Background: a motor turns a toothed-belt pulley through this shaft, at the end of a linear module. 400 a year.

Positions are along the axis from the pulley's middle, positive toward the motor.
- Pulley: 30 long, 20 mm bore, keyed 6 x 6 x 20. Its motor end may be recessed to suit the shaft.
- Bearings 20 x 42 x 12 from 15 to 27 on both sides, inner rings pressed on and held by circlips 1.2 thick. Pulley and bearings need a definite stop endways.
- The motor-side bearing goes on over the coupling end.
- Coupling end: 14 h6, from 35 to 55, key 5 x 5 x 16 to DIN 6885.
- The housing's outer face is at 33.
- Loads: up to 1,325 N from the belt at the middle, 8.8 Nm, reversing.
- Dry indoor air.

The shaft is turned from C45, its keyways milled, its seats ground and the whole blackened.

A 24 mm shoulder, 3 mm wide, sits inside the pulley's recessed end, from 12 to 15 mm. The pulley stops on one side of it and the motor-side bearing on the other. The far bearing stops against the pulley, so one shoulder places all three. Narrow reliefs beside it let the grinding wheel run out. Circlip grooves 19 mm across follow each bearing.

Outside the bearings the shaft steps down to 17 mm and then to the 14 mm stub, so a bearing passes over both.

The belt bends the middle with 663 N x 21 mm = 13.9 Nm. Taken as 16.5 mm across at the keyway, that is about 32 MPa. The stub, taken as 11 mm at its keyway, sees 34 MPa from 8.8 Nm. Both are low for C45.

The part in CadQuery (millimetres):

```python
"""Drive shaft."""

import cadquery as cq

LEAD_IN = 0.5  # chamfer of seats and shaft ends
HOUSING_W = 66
BEARING_BORE = 20
BEARING_W = 12
SHAFT_GROOVE_D = 19
SHAFT_GROOVE_W = 1.3
PULLEY_L = 30
SHAFT_L = 61
SHAFT_SHOULDER_D, SHAFT_SHOULDER_W = 24, 3  # the pulley stops on one side of it, the motor-side bearing on the other
SHAFT_RELIEF_D = 19.6  # the grinding wheel's run-out on each side of the shoulder, as wide as a circlip's groove
COLLAR_D, STUB_D, STUB_L = 17, 14, 20
BEARING_GRIP, STUB_PLAY, KEY_GRIP = 0.01, 0.01, 0.03  # seats of bearings and pulley k5, stub h6, keyways P9
PULLEY_KEY, STUB_KEY = (6, 20, 3.5, 2.8), (5, 16, 3, 2.3)
HUB_GAP = 2
BEARING_OUT = PULLEY_L / 2 + BEARING_W
SHAFT_GROOVE_OUT = BEARING_OUT + SHAFT_GROOVE_W
SHAFT_SHOULDER_Z = (PULLEY_L / 2 - SHAFT_SHOULDER_W, PULLEY_L / 2)
HUB_BACK = HOUSING_W / 2 + HUB_GAP


def turned(outline):
    """Half section (radius, z) of a round piece, to be revolved about Z."""
    return cq.Workplane("XZ").polyline(outline).close()


stub = True

r, end, groove = (BEARING_BORE + BEARING_GRIP) / 2, SHAFT_L / 2, SHAFT_GROOVE_OUT - SHAFT_GROOVE_W
half = [(r, groove), (SHAFT_GROOVE_D / 2, groove), (SHAFT_GROOVE_D / 2, SHAFT_GROOVE_OUT), (r, SHAFT_GROOVE_OUT), (r, end - LEAD_IN), (r - LEAD_IN, end)]
s, tip = (STUB_D - STUB_PLAY) / 2, HUB_BACK + STUB_L
front = [(COLLAR_D / 2, end), (COLLAR_D / 2, HUB_BACK), (s, HUB_BACK), (s, tip - LEAD_IN), (s - LEAD_IN, tip), (0, tip)] if stub else [(0, end)]
low, high = SHAFT_SHOULDER_Z
relief = [(r, SHAFT_GROOVE_W), (SHAFT_RELIEF_D / 2, SHAFT_GROOVE_W), (SHAFT_RELIEF_D / 2, 0), (SHAFT_SHOULDER_D / 2, 0)]
shoulder = [(u, low - z) for u, z in relief] + [(u, high + z) for u, z in relief[::-1]]
part = turned([(0, -end), *[(u, -z) for u, z in half[::-1]], *shoulder, *half, *front]).revolve(360, (0, 0, 0), (0, 1, 0))
for d, z, (width, length, depth, _) in [(BEARING_BORE, 0, PULLEY_KEY), (STUB_D, HUB_BACK + STUB_L / 2, STUB_KEY)][:1 + stub]:
    keyway = (
        cq.Workplane("YZ")
        .workplane(offset=d / 2 - depth)
        .center(0, z)
        .slot2D(length, width - KEY_GRIP, 90)
        .extrude(depth + 1)
    )
    part = part.cut(keyway)

result = part
```
